A technician swings this handle forward and down to unlock a fibre transceiver, then pulls the module out by it with up to 12.5 N. In mm, with x from the middle, y back from the nose and z up from its lowest point, it turns in two seats 1.05 wide at y 1.7, z 1.5, between x 3.15 and 4.75 on each side, and carries a grip centred on y 3.1, z 11.35 when shut. Between the seats it must press a latch lever's face from z 1.1 to about 0.3, against up to 7 N, and hold it there; stops on the housing (x 6.0 to 6.6, y 2.2 to 2.3) catch it from behind when open. Shut, it must leave the fibre ports clear out to x ±6.05 and stay within its share of a 14.25 pitch between modules. 200,000 are needed each year.

One bent wire can be handle, axle and cam together. I choose 0.8 mm square 301 spring wire, shaped on a wire former with a single centre-line bend radius of 0.8 mm.

The arms run in front of the nose at x ±6.45. That leaves the ports clear and makes the bail 13.7 mm wide, inside the 14.25 mm pitch. Between the seats the axle steps forward by 0.8 mm as a crank. It points straight down at 90°, and the stops catch the arms at 98°, so the lever's push keeps the bail open. The crank's sloping flanks also centre the shut bail between the seats.

In a 12.5 N pull each arm carries 6.25 N. Seen from the side it stands up to 3.9 mm off the line of pull, and with the finger at the grip's middle it also stands 6.45 mm off sideways, so 7.5 mm in all. That gives 47 N mm and about 780 MPa, which spring-hard wire bears: full-hard 301 yields at about 960 MPa.

The two wire ends meet with a 0.4 mm gap in the top bar, where the grip hides and joins them.

The model, in CadQuery:

```python
"""Bail."""

from math import radians, tan
import cadquery as cq

HEIGHT = 8.55
UNDER = 2.0                                                 # underside of what enters the cage
TOP = UNDER + HEIGHT
SHEET = 0.2
BODY_TOP = TOP - SHEET
WIRE, WIRE_R, WIRE_BEND = 0.8, 0.25, 0.8                    # the wire must pass a wrap test round its own thickness
BAIL_X, BAIL_FRONT, BAR_Y, END_GAP = 6.45, -0.8, 3.1, 0.4
SLEEVE_D = 2.0
BAR_Z = BODY_TOP + SLEEVE_D / 2
AXLE_Y = 1.7
AXLE_Z = 1.5
CRANK, CRANK_X, CRANK_ANGLE = 0.8, 3.05, 35                 # its flanks also centre the bail between the seats


def bail_corners():
    """Corners of the wire's centre line: top bar, arm, axle and crank, and back to the other end in the grip."""
    right = [(END_GAP / 2, BAR_Y, BAR_Z), (BAIL_X, BAR_Y, BAR_Z), (BAIL_X, BAIL_FRONT, BAR_Z), (BAIL_X, BAIL_FRONT, AXLE_Z), (BAIL_X, AXLE_Y, AXLE_Z),
             (CRANK_X, AXLE_Y, AXLE_Z), (CRANK_X - CRANK / tan(radians(CRANK_ANGLE)), AXLE_Y - CRANK, AXLE_Z)]
    return right + [(-x, y, z) for x, y, z in reversed(right)]


path = cq.Wire.makePolygon([cq.Vector(*p) for p in bail_corners()]).fillet(WIRE_BEND)
section = cq.Sketch().rect(WIRE, WIRE).vertices().fillet(WIRE_R).reset()

bail = (
    cq.Workplane("YZ", origin=bail_corners()[0])
    .placeSketch(section)
    .sweep(path, transition="transformed")
)

result = bail
```
